Needed: the pin that joins an actuator's rod to the two cranks of a robot finger.

- Cranks: 1 mm thick each, bores Ø2.0, outer faces 3.9 mm apart.
- Rod end between them: 1.8 mm thick, eye Ø2.05.
- One end is closed by a DIN 6799 ring, size 1.5 (0.4 mm thick).
- Load: 100 N when the actuator stalls, reversing to a light pull.
- The rod end swings on it through about 85° with every stroke, greased.
- A technician removes it by hand from the back of the hand to change the actuator, so it may not be a tight fit.
- 4,000 a year, used indoors.

Strength is easy here: 50 N on each of two 3.1 mm² shear planes is 16 MPa. Wear decides the material, since the rod end rubs on the pin at 100 / (1.8 × 1.98) = 28 MPa. I turn it from 420 stainless, harden it and grind the shank.

The shank is 1.98 mm, which slides into the cranks' bores by hand with 0.02 mm of play.

A head 3.8 mm across and 0.6 mm thick stops one end. The ring's groove starts 3.9 mm from the head, flush with the far crank. It is 1.5 mm in diameter and 0.45 mm wide, so the ring has 0.05 mm of play and does not clamp the cranks. The shank runs on to 5.2 mm, which leaves 0.85 mm beyond the groove to hold the ring, and its end is tapered to find the bores.

CAD program (build123d, mm):

```python
"""Clevis pin."""

import math
from build123d import *

PIN_D = 2
SLIP = 0.02
END_PLAY = 0.05
HEAD_D = 3.8
HEAD_H = 0.6
CLEVIS_RING = (1.5, 4, 0.4)
RING_END = 1.3  # a pin with such a ring runs on so far past its grip
ROD_END_T = 1.8
TONGUE_SLOT = ROD_END_T / 2 + END_PLAY
ROCKER_T = 1
CLEVIS_SEAT = TONGUE_SLOT + ROCKER_T


def upward(edges):
    face = Face(Wire(edges))
    return face if face.normal_at().Z > 0 else -face


def outline(*corners):
    """A polygon through corners (x, y) or (x, y, radius)."""
    points, ends, edges = [Vector(*c[:2]) for c in corners], [], []
    for k, corner in enumerate(corners):
        p = points[k]
        if len(corner) < 3 or not corner[2]:
            ends.append((p, None, p))
            continue
        a, b = (points[k - 1] - p).normalized(), (points[(k + 1) % len(points)] - p).normalized()
        half = math.acos(a.dot(b)) / 2
        run = corner[2] / math.tan(half)
        ends.append((p + a * run, p + (a + b).normalized() * corner[2] * (1 / math.sin(half) - 1), p + b * run))
    for (start, middle, end), following in zip(ends, ends[1:] + ends[:1]):
        if middle is not None:
            edges.append(Edge.make_three_point_arc(start, middle, end))
        if (following[0] - end).length > 1e-6:
            edges.append(Edge.make_line(end, following[0]))
    return upward(edges)


def rect(x0, x1, y0, y1, radius=0):
    return outline((x0, y0, radius), (x1, y0, radius), (x1, y1, radius), (x0, y1, radius))


def headed_pin(d, length):
    """The head bears on z = 0."""
    with BuildPart() as pin:
        revolve(Plane.XZ * outline((0, -length), (d / 2 - 0.15, -length), (d / 2, 0.4 - length), (d / 2, 0), (HEAD_D / 2, 0), (HEAD_D / 2, HEAD_H), (0, HEAD_H)), Axis.Z)
    return pin.part


CLEVIS_PIN = (PIN_D - SLIP, 2 * CLEVIS_SEAT, CLEVIS_RING)


def ringed_pin(d, grip, ring):
    floor, _, thickness = ring
    with BuildPart() as pin:
        add(headed_pin(d, grip + RING_END))
        revolve(Plane.XZ * rect(floor / 2, d, -grip - thickness - END_PLAY, -grip), Axis.Z, mode=Mode.SUBTRACT)
    return pin.part


result = ringed_pin(*CLEVIS_PIN)
```
